At each end of a trolley's two carriages, one part must carry a rubber buffer and also keep the trolley from leaving its rail if it is knocked upward. Heights are from the rail's top, sideways sizes from its middle. The rail's head is 60 mm wide and 35 mm deep, on a 20 mm web. The carriage's end face is 300 mm wide, from 15 to 415 mm up, with M16 threads at ±85 mm and heights 65, 215 and 365. The buffer has an M16 stud, 25 mm long, and sits in the middle, at 215, where the end face has a 30 mm hole. It takes 280 J in a crash, against a stop that is welded on top of the rail near its end. Along the rail, the wheels stand 1200 mm and the carriage's end faces 1500 mm from the trolley's middle. The wheels let the trolley wander 8 mm each way, and posts beside the rail reach up to -72 mm. The lifting gear never pulls the trolley upward in normal work. Yearly need: 48.

One flat plate can do both jobs, because the buffer's face and the rail's cross-section lie in the same plane. It is cut from 20 mm S355, with six 17.5 mm holes for the carriage and an M16 thread for the buffer.

Below the 300 x 400 mm face, two legs reach down beside the rail head and turn inward under it. Their sides stand 12 mm off the head and the lips 12 mm off the web, so 4 mm is left when the trolley has wandered its 8 mm. When it runs askew, its front and rear wheels hard over to opposite sides, the plate's outer face goes 8 x 1520 / 1200 = 10.1 mm aside, and 1.9 mm is left. The lips reach 8 mm under each side of the head when centred; when one side loses its hold, the other has 16 mm.

The lips lie 4 mm below the head, so they never rub in normal running. They are 28 mm deep and end at -67 mm, which clears the posts by 5 mm. A closed hook like this can only go on from the end of the rail, so it must be on before the stop there is welded.

CAD program (CadQuery, mm):

```python
"""Buffer plate, lying flat: x across the rail, y up. The origin is on the buffer's axis, 215 mm above the rail's top; RAIL_TOP and GIRDER_Z are heights above the floor."""

import cadquery as cq

BOTH = (1, -1)
CLEAR = {4: 4.5, 5: 5.5, 6: 6.6, 8: 9, 10: 11, 12: 13.5, 16: 17.5, 20: 22, 24: 26}  # ISO 273
RAIL = (60, 35)
RAIL_WEB = (20, 50)
RAIL_TOP = 4785
HOOK_GAP, HOOK_PLAY, HOOK_LIP, HOOK_W = 4, 12, 28, 150  # the buffer plates hook under the rail's head
GIRDER = (250, 400, 8)
GIRDER_Z = 5000
END_PLATE = (300, GIRDER[1])
BUFFER_PLATE_T = 20
BUFFER_BOLTS = [(85 * a, z) for a in BOTH for z in (-150, 0, 150)]


def oblong(w, h):
    return [(-w / 2, -h / 2), (w / 2, -h / 2), (w / 2, h / 2), (-w / 2, h / 2)]


def plate(outline, thickness, *holes):
    """Cut plate about z = 0; each set of holes is (diameter, points)."""
    part = cq.Workplane("XY").polyline(outline).close().extrude(thickness / 2, both=True)
    for d, points in holes:
        part = part.pushPoints(points).circle(d / 2).cutThruAll()
    return part


first, *rest = oblong(*END_PLATE)
neck, slot, lip = RAIL_WEB[0] / 2 + HOOK_PLAY, RAIL[0] / 2 + HOOK_PLAY, RAIL_TOP - RAIL[1] - HOOK_GAP - GIRDER_Z
hook = [(slot, first[1]), (slot, lip), (neck, lip), (neck, lip - HOOK_LIP), (HOOK_W / 2, lip - HOOK_LIP), (HOOK_W / 2, first[1])]
outline = [first, *[(-x, z) for x, z in hook[::-1]], *hook, *rest]

result = plate(outline, BUFFER_PLATE_T, (CLEAR[16], BUFFER_BOLTS), (16, [(0, 0)]))
```
